It leads 0.245 kg of table tennis balls (40.6 mm at most) from a 226 mm hopper onto a feeder rotor, and carries the feeder. Datum: centre axis, table z = 0, front -y, angles from +x.

- Shell below: r = 75.8 at z = 220, lip r = 73.7, 2.5 high; 2.9 mm screws at r = 67, 45°, 115°, 235°, 345°.
- Rotor: 200 mm across, rim z = 279, underside z = 241.5; its washer rests at z = 244. Spindle 10 mm, 25 N sideways at stall; gear top z = 233.5.
- Gearmotor: seat z = 227, screws (-43.0, 6.7), (-27.8, 15.5).
- Chute: 46 mm outside, mouth flared to 43.8 mm, at (0, 46), top z = 237.2.
- Baffle: screws at r = 104, 65° and 115°, seat z = 293.
- Hopper: four tongues, every 90° from the front, 13 wide, r = 113.4 to 115. Barbs 1 mm proud catch upward at z = 288.3; keys 2.2 wide reach r = 117. The wall, r = 113 to 115, reaches down to z = 286.5; a notch 19 wide round each tongue ends at z = 296, where the hopper rests.

Hopper removable by hand. 20,000 a year.

I make wall, floor and spindle bearing one ABS injection moulding, 2.2 mm thick, so that rotor, gear and motor are all located by the same piece.

The wall flares at about 47° between the waist and the hopper, which makes room for the 200 mm rotor. The floor lies at z = 240. A boss through it gives the spindle a plain bearing of 10.3 mm bore, 10 mm long, which spreads the 25 N of a stall to 0.25 MPa on average. The drop hole is 43 mm across, and a shallow collar under it surrounds the chute's mouth, so a ball meets no step.

Four loops at the rim take the hopper's tongues. Each barb catches by 0.8 mm, and a relief in the wall behind the tongue leaves it about 1.7 mm to give way, so a thumb can release it.

The loops' slots are formed from above, without slides. Their sides lean 4°, so that the mould's steel shuts at a slant and doesn't scrape. Screw bosses hang under the floor.

CAD program (FreeCAD, mm):

```python
"""Funnel."""

import math
import FreeCAD as App
import Part
from FreeCAD import Vector

WALL, THIN_WALL, RIB = 2.2, 2.0, 1.3
DRAFT, FINE_DRAFT, FREE_DRAFT, SHUT_DRAFT = 1.0, 0.6, 3.0, 4.0
COVE, BOSS_COVE, ROOT_COVE = 1.1, 0.7, 0.5  # radii of inside corners: between two walls, round a boss and along a rib
PILOT_D = 2.3
BOSS_D = 6.0
JOURNAL_PLAY = 0.3
MODULE = 0.8
PINION_TEETH = 15
FEEDER_TEETH = 50
GEAR_WIDTH = 5
GEARBOX_HOLES = ((20.6, 8.75), (20.6, -8.75))
FEEDER_MOTOR_FACE, FEEDER_PINION_BEARING, FEEDER_MOTOR_HEADING = 227, 195, 120
WAIST_Z = 220
FUNNEL_TOP = 296
WAIST_R = 75.8
FUNNEL_R = 112.6
FUNNEL_LINE = ((WAIST_R, WAIST_Z, 0), (76.4, 241.5, 30), (112.3, 279.5, 22), (FUNNEL_R, FUNNEL_TOP, 0))
TAB_R, TAB_ANGLES, LIP_R, LIP_HEIGHT = 67, (45, 115, 235, 345), 73.7, 2.5  # uneven, so the funnel fits one way only
HOPPER_R = 115
PANEL_COUNT = 4
TONGUE_WIDTH = 13
LOOP_WIDTH = 18
LOOP_BOTTOM = 288.5
LOOP_R = 117.2
KEY_WIDTH = 2.2
KEY_BOTTOM = 293.3
RELIEF_DEPTH = 1.1
RELIEF_BOTTOM = 282.5
FLOOR_Z = 240
FEED_R = 46
DROP_D = 43
FEEDER_GEAR_Z = 228.5
SPINDLE_D = 10
BEARING_TOP = 244
ROTOR_RIM = 279
BAFFLE_SEAT = 293
BAFFLE_SCREW_R = 104
BAFFLE_SCREW_ANGLES = (65, 115)
GUIDE_D = 42


def polar(radius, angle):
    return radius * math.cos(math.radians(angle)), radius * math.sin(math.radians(angle))


def lean(length, draft=DRAFT):
    """How far a drafted face moves sideways over that length."""
    return abs(length) * math.tan(math.radians(draft))


BAFFLE_SCREWS = [polar(BAFFLE_SCREW_R, angle) for angle in BAFFLE_SCREW_ANGLES]
TABS = [polar(TAB_R, angle) for angle in TAB_ANGLES]
FEEDER_PINION = polar(MODULE * (PINION_TEETH + FEEDER_TEETH) / 2, FEEDER_PINION_BEARING)
FEEDER_MOTOR = App.Placement(Vector(*FEEDER_PINION, FEEDER_MOTOR_FACE), App.Rotation(Vector(0, 0, 1), FEEDER_MOTOR_HEADING))


def about_z(shape, angle):
    """A copy turned about z."""
    return shape.rotated(Vector(0, 0, 0), Vector(0, 0, 1), angle)


def outline(corners):
    """A closed wire through corners (u, v) or (u, v, corner radius)."""
    points = [Vector(corner[0], corner[1], 0) for corner in corners]
    bends = []
    for i, corner in enumerate(corners):
        here = points[i]
        radius = corner[2] if len(corner) > 2 else 0
        if not radius:
            bends.append((here, None, here))
            continue
        back = (points[i - 1] - here).normalize()
        on = (points[(i + 1) % len(points)] - here).normalize()
        half = back.getAngle(on) / 2
        reach = radius / math.tan(half)
        middle = here + (back + on).normalize() * (radius / math.sin(half) - radius)
        bends.append((here + back * reach, middle, here + on * reach))
    edges = []
    for i, (start, middle, end) in enumerate(bends):
        if middle is not None:
            edges.append(Part.Arc(start, middle, end).toShape())
        edges.append(Part.LineSegment(end, bends[(i + 1) % len(bends)][0]).toShape())
    return Part.Wire(edges)


def oblong(width, length, radius=0, at=(0, 0)):
    return outline([(at[0] + i * width / 2, at[1] + j * length / 2, radius) for i, j in ((-1, -1), (1, -1), (1, 1), (-1, 1))])


def turned(corners):
    """A solid of revolution about z from its half section."""
    section = Part.Face(outline(corners).rotated(Vector(0, 0, 0), Vector(1, 0, 0), 90))
    solid = section.revolve(Vector(0, 0, 0), Vector(0, 0, 1), 360)
    if solid.Volume < 0:
        solid.reverse()
    return solid


def tapered(width, length, at, wide, narrow, draft=DRAFT):
    """A block that has its full size at the height where it is widest and narrows to the other, with draft."""
    inset = lean(narrow - wide, draft)
    low, high = (inset, 0) if narrow < wide else (0, inset)
    x, y = width / 2, length / 2
    block = Part.makeWedge(-x + low, min(wide, narrow), -y + low, -y + high, -x + high,
                           x - low, max(wide, narrow), y - low, y - high, x - high)
    return block.rotated(Vector(0, 0, 0), Vector(1, 0, 0), 90).translated(Vector(at[0], at[1], 0))


def posts(places, root, tip, diameter, draft=FINE_DRAFT):
    """Bosses or core pins along z: the diameter holds at the tip and grows toward the root."""
    r = diameter / 2
    foot = r + lean(tip - root, draft)
    if tip > root:
        post = Part.makeCone(foot, r, tip - root, Vector(0, 0, root))
    else:
        post = Part.makeCone(r, foot, root - tip, Vector(0, 0, tip))
    return [post.translated(Vector(x, y, 0)) for x, y in places]


def pilots(places, mouth, depth):
    """Cored holes for tapping screws, with a lead-in; a negative depth runs down."""
    way, r = math.copysign(1, depth), PILOT_D / 2
    hole = turned(((0, mouth), (r + 0.4, mouth), (r, mouth + 0.6 * way), (r - lean(depth, FINE_DRAFT), mouth + depth), (0, mouth + depth)))
    return [hole.translated(Vector(x, y, 0)) for x, y in places]


def spokes(angles, inner, outer, root, tip, thick=RIB):
    """Radial ribs about z."""
    rib = tapered(outer - inner, thick + 2 * lean(tip - root, FINE_DRAFT), ((inner + outer) / 2, 0), root, tip, FINE_DRAFT)
    return [about_z(rib, angle) for angle in angles]


def inside_corners(shape, crests=(), above=0):
    """The edges above a height at which two faces meet in a sharp inside corner, but for those across ribs' crests at the given heights."""
    solid = shape.Solids[0]
    corners = []
    for edge in shape.Edges:
        if edge.Degenerated:
            continue
        first, last = edge.ParameterRange
        start, middle, end = [edge.valueAt(t) for t in (first, (first + last) / 2, last)]
        if middle.z < above or any(max(abs(p.z - z) for p in (start, middle, end)) < 0.01 for z in crests):
            continue
        faces = shape.ancestorsOfType(edge, Part.Face)
        if len(faces) != 2:
            continue
        a, b = [face.normalAt(*face.Surface.parameter(middle)) for face in faces]
        if a.cross(b).Length < 0.1:
            continue
        # Material fills three of the four quarters round an inside corner
        ways = [(a + b).normalize() * 0.02, (a - b).normalize() * 0.02]
        around = [middle + way for way in ways] + [middle - way for way in ways]
        if sum(solid.isInside(p, 1e-6, False) for p in around) == 3:
            corners.append(edge)
    return corners


def skin(line, depth=0.0, past=0.0):
    """The solid inside a shell's outline, or inside a surface that lies depth under it; past lengthens its open ends."""
    ways = [Vector(b[0] - a[0], b[1] - a[1], 0).normalize() for a, b in zip(line, line[1:])]
    corners = []
    for (r, z, radius), before, after in zip(line, [None, *ways], [*ways, None]):
        if before is None or after is None:
            way, more = (after, -past) if before is None else (before, past)
            corners.append((r + (more * way.x - depth) / way.y, z + more))
        else:
            inward = Vector(-before.y - after.y, before.x + after.x, 0) * (depth / (1 + before.dot(after)))
            corners.append((r + inward.x, z + inward.y, radius - math.copysign(depth, before.cross(after).z)))
    return turned([*corners, (0, corners[-1][1]), (0, corners[0][1])])


def loop_slots():
    """The slot in each loop that takes a panel's tongue, with the notch for its key; it runs on down the wall behind the tongue.

    Its sides lean, so that the mould's blade shuts at a slant under the loop."""
    inner, outer = FUNNEL_R - RELIEF_DEPTH, HOPPER_R + 0.35
    side = [((TONGUE_WIDTH + 0.9) / 2 + (z - LOOP_BOTTOM) * lean(1, SHUT_DRAFT), z) for z in (RELIEF_BOTTOM, FUNNEL_TOP)]
    points = [Vector(x, 0, z) for x, z in side] + [Vector(-x, 0, z) for x, z in reversed(side)]
    blade = Part.Face(Part.makePolygon(points + points[:1])).extrude(Vector(0, -LOOP_R, 0))
    slot = tapered(LOOP_WIDTH, outer - inner, (0, -(inner + outer) / 2), FUNNEL_TOP, RELIEF_BOTTOM).common(blade)
    slot = slot.makeFillet(ROOT_COVE, [e for e in slot.Edges if e.BoundBox.ZLength > 1])
    key = tapered(KEY_WIDTH + 0.7, 4, (0, -LOOP_R + 0.5), FUNNEL_TOP, KEY_BOTTOM - 0.3, FREE_DRAFT)
    slot = slot.fuse(key).removeSplitter()
    return [about_z(slot, k * 360 / PANEL_COUNT) for k in range(PANEL_COUNT)]


under, collar_r = FLOOR_Z - WALL, GUIDE_D / 2 + THIN_WALL + 0.5
motor_screws = [tuple(FEEDER_MOTOR.multVec(Vector(x, y, 0)))[:2] for x, y in GEARBOX_HOLES]
gear_top = FEEDER_GEAR_Z + GEAR_WIDTH + 0.4

room = skin(FUNNEL_LINE, WALL, 1).common(Part.makeBox(300, 300, 100, Vector(-150, -150, FLOOR_Z)))

baffle_pieces = posts(BAFFLE_SCREWS, ROTOR_RIM - 15, BAFFLE_SEAT, BOSS_D) + spokes(BAFFLE_SCREW_ANGLES, BAFFLE_SCREW_R, FUNNEL_R, ROTOR_RIM - 15, BAFFLE_SEAT - 1)
baffle_bosses = baffle_pieces[0].fuse(baffle_pieces[1:]).removeSplitter().common(skin(FUNNEL_LINE, WALL / 2))

funnel = skin(FUNNEL_LINE).cut(room)

# Skirt, spindle bearing, drop hole and bosses
funnel = funnel.cut(Part.makeCone(LIP_R + 0.2, LIP_R + 0.2 - lean(under - WAIST_Z, FINE_DRAFT), under - WAIST_Z, Vector(0, 0, WAIST_Z)))
funnel = funnel.fuse(
    posts([(0, 0)], under, gear_top, SPINDLE_D + 4.4)
    + posts([(0, 0)], FLOOR_Z, BEARING_TOP, SPINDLE_D + 4.4)
    + posts([(0, FEED_R)], under, under - 3, 2 * collar_r + 3, FREE_DRAFT)
).removeSplitter()
funnel = funnel.makeFillet(COVE, inside_corners(funnel))
funnel = funnel.cut(posts([(0, FEED_R)], under - 3, under, 2 * collar_r, 8))
tab_boss = posts([(TAB_R, 0)], under, WAIST_Z, BOSS_D)[0]
funnel = funnel.fuse([about_z(tab_boss, angle) for angle in TAB_ANGLES] + posts(motor_screws, under, FEEDER_MOTOR_FACE, BOSS_D)).removeSplitter()
funnel = funnel.makeFillet(BOSS_COVE, inside_corners(funnel))
funnel = funnel.fuse(spokes(TAB_ANGLES, TAB_R, LIP_R + 1, under + 1, WAIST_Z + LIP_HEIGHT + 1)).removeSplitter()
funnel = funnel.makeFillet(ROOT_COVE, inside_corners(funnel, [WAIST_Z + LIP_HEIGHT + 1]))
funnel = funnel.fuse(baffle_bosses).removeSplitter()
funnel = funnel.makeFillet(ROOT_COVE, inside_corners(funnel, [BAFFLE_SEAT - 1], FLOOR_Z))

loop_length, loop_at = LOOP_R - FUNNEL_R + 1.4, (0, -(LOOP_R + FUNNEL_R - 1.4) / 2)
inset = lean(FUNNEL_TOP - LOOP_BOTTOM)
loop = Part.makeLoft([
    oblong(LOOP_WIDTH - 2 * inset, loop_length - 2 * inset, 0.6 - inset, loop_at).translated(Vector(0, 0, LOOP_BOTTOM)),
    oblong(LOOP_WIDTH, loop_length, 0.6, loop_at).translated(Vector(0, 0, FUNNEL_TOP)),
], True, True)
funnel = funnel.fuse([about_z(loop, k * 360 / PANEL_COUNT) for k in range(PANEL_COUNT)]).removeSplitter()
funnel = funnel.makeFillet(ROOT_COVE, inside_corners(funnel, [BAFFLE_SEAT - 1, LOOP_BOTTOM], FLOOR_Z))
funnel = funnel.cut(loop_slots())
funnel = funnel.cut(posts([(0, FEED_R)], FLOOR_Z, under, DROP_D, 20))
funnel = funnel.cut(posts([(0, 0)], gear_top, BEARING_TOP, SPINDLE_D + JOURNAL_PLAY))
funnel = funnel.cut(pilots(TABS, WAIST_Z, 14) + pilots(motor_screws, FEEDER_MOTOR_FACE, under - FEEDER_MOTOR_FACE))
funnel = funnel.cut(pilots(BAFFLE_SCREWS, BAFFLE_SEAT, -15))

result = funnel.removeSplitter()
Part.show(result)
```
